A robot's outer arm has a plastic cover with an opening along its top and back. This part fills it and carries the connections. Datum: elbow axis and cover seam; x toward the tool.

- Cover's inner face: level at z 136.5, falling backward at 32° from x 12.7, then down a slot, 3° off upright, to x −55 at the seam. The slot is 41.5 mm wide at the seam and narrows upward by 1° at each side. The slot steps out 5.5 mm between z 71 and 64.
- Supports: M4 threads in the frame at x −34, y ±35.5; two posts with M4 nuts at x 57, y ±36.5.
- Clear a 41.5 mm radius motor well at the foot.
- Carry: M32 conduit gland with a flat at 15 mm, M16 socket, M12 button, M8 lamp, two M12 air outlets.
- Give the cover four M4 fixings: x 86, y ±35 on top; 54 mm down the slope, y ±23.5.
- The conduit pulls as the arm moves. It brings in the 200 V motor cables; the frame is earthed.
- 1,200 a year.

One folded strip can follow the cover from top to seam and carry the conduit's pull into the frame. I laser cut it from 1.52 mm S235, make five bends and powder coat it black.

The top is 89 mm wide for the fittings. The back narrows to fit the slot with 0.3 mm at each side, and a short joggle follows its step. At the bottom the panel turns inward into a foot, cut to a 42 mm radius round the motor well.

The gland sits on the slope, so the conduit leaves up and backward. Its D-shaped hole stops it turning.

Thin sheet holds little thread, so the cover's screws enter M4 clinch nuts. Five bends add up their errors; the holes at foot and posts are therefore 5 mm for M4 screws.

Coated all over, the panel would have no sure earth, though the 200 V cables pass through it. I therefore mask a 12 mm circle round each foot hole on both faces before coating, so that screw heads and frame touch bare steel. This takes four masking dots a panel, and a smear of contact grease at assembly against rust. The frame is painted too: I ask its designer to keep the seat under both circles, and the two M4 threads, free of paint.

The model, in CadQuery:

```python
"""Spine panel. The origin is on the elbow axis, x toward the tool; z counts from the robot's mounting face, so the cover's seam is at z 247."""

import math
import cadquery as cq

DOWN = (0, 0, -1)


def pairs(xs, y):
    """Points on both sides of the middle line."""
    return [(x, side * y) for x in xs for side in (1, -1)]


def lean(height, angle):
    return height * math.tan(math.radians(angle))


THIN = 1.52
BEND_R, BEND_K = 1.5, 0.38
SEAM = 247
COVER_TOP = 386
COVER_WALL = 2.5
COVER_DRAFT = 3
SLOPE_X, SLOPE = 12, 32  # where the top falls away to the back, and how steeply
STRIPE, STRIPE_DRAFT, STRIPE_GAP = 41.5, 1, 0.3  # the slot down the cover's back, at the seam
COVER_SCREW_FRONT = (86, 35)
COVER_SCREW_BACK = (54, 23.5)
PANEL_FRONT, PANEL_HALF, PANEL_TOP, PANEL_ROUND = 94, 44.5, COVER_TOP - COVER_WALL, 22
PANEL_KNEE = SLOPE_X + lean(COVER_WALL, SLOPE / 2)
PANEL_ANGLES = [SLOPE, 90 - SLOPE - COVER_DRAFT, -35, 35, 90 + COVER_DRAFT]
PANEL_LEGS = [PANEL_FRONT - PANEL_KNEE, 68, 29, 9]  # top, slope, upper stripe, joggle; the lower stripe ends on the seam
PANEL_FOOT = (42, 56, -27)
PANEL_FOOT_SCREW = (-34, 35.5)  # earths the panel: a 12 mm circle round each hole is masked from the powder on both faces
GLAND_DOWN = 25
GLAND_THREAD = 32
GLAND_FLAT = 15
TOOL_SOCKET, BUTTON, LAMP, AIR_OUTLETS = (30, 29, 16), (30, -34, 12), (30, -12, 8), [(78, 20, 12), (81, -4, 12)]  # x, y, thread
POST_X = 57
POST_TOP_SCREW_Y = 36.5
PANEL_PLAY, SLACK_HOLE = 0.3, 5  # round a panel fitting; for M4 across bends
CLINCH_HOLE, CLINCH_EDGE = 5.4, 6.5  # for an M4 clinch nut


def allowance(angle):
    return math.radians(abs(angle)) * (BEND_R + BEND_K * THIN)


def setback(angle):
    """From a bend's end to the sharp corner of the flat's underside."""
    return lean(BEND_R + THIN * (angle > 0), abs(angle) / 2)


def bend_lines(legs, angles):
    """Where the bends lie in the flat of a strip whose underside has these legs, as (x, angle)."""
    lines, corner = [], 0
    for leg, angle in zip(legs, angles):
        lines.append((corner + leg - setback(angle) + allowance(angle) / 2, angle))
        corner = past(lines[-1], 0)
    return lines


def past(bend, way):
    """The place in the flat that lies this far beyond a bend's sharp corner."""
    return bend[0] + allowance(bend[1]) / 2 - setback(bend[1]) + way


def fold(flat, bends, place):
    """Folds a strip: flat by flat, with a round bend between each two."""
    def between(x0, x1):
        return flat.intersect(cq.Workplane("XY", origin=((x0 + x1) / 2, 0, 0)).box(x1 - x0, 400, 4 * THIN))

    folded, start = cq.Workplane("XY"), -1
    for x, angle in bends:
        end, centre = x - allowance(angle) / 2, BEND_R + THIN if angle > 0 else -BEND_R
        leg = between(start, end)
        width = leg.edges(">X and |Y").val().Length()
        bend = (
            cq.Workplane("YZ", origin=(end, 0, centre))
            .moveTo(0, THIN / 2 - centre)
            .rect(width, THIN)
            .revolve(abs(angle), (0, 0, 0), (-angle, 0, 0))
        )
        folded = folded.union(leg.val().moved(place)).union(bend.val().moved(place))
        start = end + allowance(angle)
        place = place * cq.Location((end, 0, centre), (0, 1, 0), -angle) * cq.Location((-start, 0, -centre))
    return folded.union(between(start, start + 400).val().moved(place))


def panel_legs():
    """The spine panel's legs down to the seam, and the x of its heel there."""
    x, z, way = PANEL_FRONT, PANEL_TOP, 0
    for leg, angle in zip(PANEL_LEGS, PANEL_ANGLES):
        x, z, way = x - leg * math.cos(way), z - leg * math.sin(way), way + math.radians(angle)
    last = (z - SEAM) / math.sin(way)
    return [*PANEL_LEGS, last], x - last * math.cos(way)


PANEL_BENDS, PANEL_HEEL = bend_lines(panel_legs()[0], PANEL_ANGLES), panel_legs()[1]
PANEL_FLAT = cq.Plane(origin=(PANEL_FRONT, 0, PANEL_TOP), xDir=(-1, 0, 0), normal=DOWN)


def spine_panel_flat():
    knee, nape, upper, lower, heel = PANEL_BENDS
    elbow_axis, back_nuts = past(heel, -PANEL_HEEL), pairs([past(knee, COVER_SCREW_BACK[0])], COVER_SCREW_BACK[1])
    top, middle, bottom = (STRIPE / 2 - STRIPE_GAP - lean(heel[0] - bend[0] + 4, STRIPE_DRAFT) for bend in (nape, upper, heel))
    edge = [(knee[0], top), (nape[0] + 3, top), (upper[0] - 3, middle), (lower[0] + 3, middle), (heel[0] - 3, bottom), (heel[0] + 10, bottom)]

    # the foot curves round the motor well
    foot = (
        cq.Workplane("XY", origin=(elbow_axis, 0, 0))
        .circle(PANEL_FOOT[1])
        .circle(PANEL_FOOT[0])
        .extrude(THIN)
        .intersect(
            cq.Workplane("XY", origin=(heel[0] + 4, 0, -THIN))
            .box(elbow_axis + PANEL_FOOT[2] - heel[0] - 4, 4 * PANEL_HALF, 3 * THIN, centered=(False, True, False))
        )
    )
    stripe = cq.Workplane("XY").polyline([(x, -y) for x, y in edge] + edge[::-1]).close().extrude(THIN)

    round_x = past(knee, PANEL_ROUND)
    flat = (
        cq.Workplane("XY")
        .moveTo(0, -PANEL_HALF)
        .lineTo(round_x, -PANEL_HALF)
        .threePointArc((round_x + PANEL_HALF, 0), (round_x, PANEL_HALF))
        .lineTo(0, PANEL_HALF)
        .close()
        .extrude(THIN)
        .edges("|Z and <X")
        .fillet(8)
        .union(stripe)
        .union(foot)
        .pushPoints(back_nuts)
        .circle(CLINCH_EDGE)
        .extrude(THIN)
    )

    gland_x, gland_r, gland_flat = past(knee, GLAND_DOWN), (GLAND_THREAD + PANEL_PLAY) / 2, GLAND_FLAT + PANEL_PLAY / 2
    gland_y = math.sqrt(gland_r**2 - gland_flat**2)
    gland = (
        cq.Workplane("XY")
        .moveTo(gland_x - gland_flat, -gland_y)
        .threePointArc((gland_x + gland_r, 0), (gland_x - gland_flat, gland_y))
        .close()
        .extrude(THIN)
    )
    flat = flat.cut(gland)

    for x, y, thread in (TOOL_SOCKET, BUTTON, LAMP, *AIR_OUTLETS):
        flat = flat.pushPoints([(PANEL_FRONT - x, y)]).circle((thread + PANEL_PLAY) / 2).cutBlind(THIN)
    return (
        flat
        .pushPoints(pairs([PANEL_FRONT - COVER_SCREW_FRONT[0]], COVER_SCREW_FRONT[1]) + back_nuts)
        .circle(CLINCH_HOLE / 2)
        .cutBlind(THIN)
        .pushPoints(pairs([PANEL_FRONT - POST_X], POST_TOP_SCREW_Y) + pairs([elbow_axis + PANEL_FOOT_SCREW[0]], PANEL_FOOT_SCREW[1]))
        .circle(SLACK_HOLE / 2)
        .cutBlind(THIN)
    )


def make_spine_panel():
    return fold(spine_panel_flat(), PANEL_BENDS, cq.Location(PANEL_FLAT))


result = make_spine_panel()
```
